Behind each rounded front corner of a vehicle's steel skirt sits a housing for three hand-operated switches and a lamp. Heights are from the floor; the datum is the corner's upright axis, with its bisector pointing out. The skirt's radius is 150 mm outside and 148 inside. It is open 33° to each side from 103 mm up to its rim at 157 mm, and 25.5° to each side from 49 to 71 mm for the lamp. Buttons need one 19 mm and two 22 mm panel holes; the tallest stands 23 mm proud and must stay inside the skirt's outline. The lamp's board, 150 × 26 mm, has holes 140 mm apart. The base, at 28 mm, has M5 threads 99 mm out and 75 mm to each side. The white cover's underside, at 161 mm, needs an M6 fixing 131 mm out. Hands press with up to 100 N. Yearly: 400, left and right alike.

Recess, lamp seat, feet and cover fixing in one piece call for a moulding, and 400 a year from one mould justify it. ABS takes the knocks. The part is symmetrical in outline, so one mould serves both corners.

It is drawn outward along the bisector, with 0.6° of draft. The button recess has 3 mm walls, save for its roof, which is 2.6 to 2.9 mm thick and about 1 mm along the last 3 mm at the front. Slides form the sole and the roof with their holes.

- **Shell:** 3.8 mm thick, outside radius 147.7 mm, 0.3 mm inside the skirt, reaching 40° to each side so that it laps behind both openings.
- **Buttons:** they sit on a flat face tilted up 8° toward the user, about 121 mm from the axis at button height. The 23 mm button then ends near 143 mm, inside the skirt's 150. The holes are 53 mm apart.
- **Lamp:** a window with a 2 mm deep rebate takes the lens, and two posts carry the board behind it.
- **Cover:** a boss rises to 161 mm for a heat-set M6 insert. Its hole is 8 mm wide, since 7 mm would be 1 mm too narrow for the usual M6 insert; that leaves the 13 mm boss a 2.5 mm wall. The hole opens into the button recess 6.2 mm down, so the insert may be 6 mm long at most, and the screw must not reach past it to where hands go: through the 3 mm cover an M6 × 10 would stand 0.8 mm into the recess, so it must be an M6 × 8, which still has 5 mm in the insert.
- **Feet:** 3.5 mm thick at the M5 screws.

The model, in CadQuery:

```python
"""Corner housing. Stands behind the skirt's corner: the button recess, the lamp's seat and the boss for the deck screw. It is drawn from the mould along x."""

import math
import cadquery as cq

CORNER_R = 150
CLEARANCE, BASE_T = 20, 8
BASE_Z = CLEARANCE + BASE_T
RIM_Z = 157
DECK_Z = 164
COVER_T = 3
DECK_SCREW_R = 131
SKIRT_T = 2
RECESS_ANGLE, RECESS_Z, FACET_R, FACET_TILT = 33, 103, 124, 8
BUTTON_Z, BUTTON_PITCH = 127, 53
LAMP_ANGLE, LAMP_Z, LAMP_H, LENS_T = 25.5, 60, 22, 2
LENS_ANGLE, LENS_H = LAMP_ANGLE + 1.7, LAMP_H + 8
HOUSING_R = CORNER_R - SKIRT_T - 0.3
HOUSING_WALL, HOUSING_ANGLE, HOUSING_FOOT, MOULD_DRAFT = 3, 40, 3.5, 0.6
HOUSING_SCREW, LAMP_BOARD_X, LAMP_POST_Y = (99, 75), 116, 70
CLEAR = {3: 3.4, 4: 4.5, 5: 5.5, 6: 6.6, 8: 9, 10: 11}

FACET = cq.Plane((FACET_R, 0, RECESS_Z), (0, 1, 0), (math.cos(math.radians(FACET_TILT)), 0, math.sin(math.radians(FACET_TILT))))


def sector(angle, r0, r1, z0, z1):
    """A piece of ring to each side of the x axis."""
    return (
        cq.Workplane("XZ")
        .polyline([(r0, z0), (r1, z0), (r1, z1), (r0, z1)])
        .close()
        .revolve(2 * angle, (0, 0, 0), (0, 1, 0))
        .rotate((0, 0, 0), (0, 0, 1), -angle)
    )


def recess_box(wall):
    """The room of the button recess, grown by a wall; it opens outward with the mould's draft."""
    half, roof = CORNER_R * math.sin(math.radians(RECESS_ANGLE)), RIM_Z - 2
    outline = cq.Sketch().rect(2 * (half + wall), roof - RECESS_Z + 2 * wall).vertices().fillet(1 + wall)
    mouth = cq.Plane((CORNER_R + 2, 0, (RECESS_Z + roof) / 2), (0, 1, 0), (-1, 0, 0))
    in_front = cq.Workplane(FACET).workplane(offset=-wall).rect(400, 400).extrude(100)
    return cq.Workplane(mouth).placeSketch(outline).extrude(50, taper=MOULD_DRAFT).intersect(in_front)


top, wall, slope = DECK_Z - COVER_T, HOUSING_WALL, math.tan(math.radians(MOULD_DRAFT))
screw_x, foot_z = HOUSING_SCREW[0], BASE_Z + HOUSING_FOOT

housing = (
    cq.Workplane("XZ")
    .polyline([(80, BASE_Z), (CORNER_R, BASE_Z), *[(x, foot_z + (x - screw_x) * slope) for x in (CORNER_R, 80)]])
    .close()
    .extrude(CORNER_R, both=True)
    .intersect(sector(HOUSING_ANGLE + 2, 112, CORNER_R + 4, BASE_Z, top))
    .union(sector(HOUSING_ANGLE, HOUSING_R - wall - 0.8, CORNER_R + 2, BASE_Z, RIM_Z - 1))
    .union(recess_box(wall))
)
for y in (-LAMP_POST_Y, LAMP_POST_Y):
    housing = housing.union(cq.Workplane(obj=cq.Solid.makeCone(3, 3.3, 14, cq.Vector(LAMP_BOARD_X, y, LAMP_Z), cq.Vector(1, 0, 0))))

behind_skirt = [(0, BASE_Z), (HOUSING_R, BASE_Z), (HOUSING_R, RIM_Z - 1), (HOUSING_R - 3, RIM_Z - 1), (HOUSING_R - 3, RIM_Z + 0.5), (0, RIM_Z + 0.5)]
housing = housing.intersect(cq.Workplane("YZ").polyline(behind_skirt).close().revolve(360, (0, 0, 0), (0, 1, 0)))
deck_boss = cq.Solid.makeCone(6.6, 6.5, top - RIM_Z, cq.Vector(DECK_SCREW_R, 0, RIM_Z), cq.Vector(0, 0, 1))
housing = (
    housing.union(cq.Workplane(obj=deck_boss))
    .cut(recess_box(0))
    .cut(sector(LAMP_ANGLE, HOUSING_R - 6, CORNER_R, LAMP_Z - LAMP_H / 2, LAMP_Z + LAMP_H / 2))
    .cut(sector(LENS_ANGLE + 0.5, HOUSING_R - LENS_T, CORNER_R, LAMP_Z - LENS_H / 2 - 0.3, LAMP_Z + LENS_H / 2 + 0.3))
)

post_holes = (
    cq.Workplane("YZ", origin=(LAMP_BOARD_X, 0, LAMP_Z))
    .pushPoints([(-LAMP_POST_Y, 0), (LAMP_POST_Y, 0)])
    .circle(2.3 / 2)
    .extrude(9)
)
housing = housing.cut(post_holes)
for k, d in zip((-1, 0, 1), (19.4, 22.4, 22.4)):  # panel holes for one 19 mm and two 22 mm buttons
    button = FACET.toWorldCoords((k * BUTTON_PITCH, BUTTON_Z - RECESS_Z, -wall / 2))
    housing = housing.cut(cq.Workplane("YZ", origin=button.toTuple()).circle(d / 2).extrude(5, both=True))

# for an M6 heat-set insert, which needs 8 mm
housing = housing.cut(cq.Workplane("XY", origin=(DECK_SCREW_R, 0, top)).circle(8 / 2).extrude(-8))
foot_holes = (
    cq.Workplane("XY", origin=(0, 0, foot_z + 1))
    .pushPoints([(screw_x, s * HOUSING_SCREW[1]) for s in (-1, 1)])
    .circle(CLEAR[5] / 2)
    .extrude(-(HOUSING_FOOT + 1))
)
housing = housing.cut(foot_holes)

result = housing
```
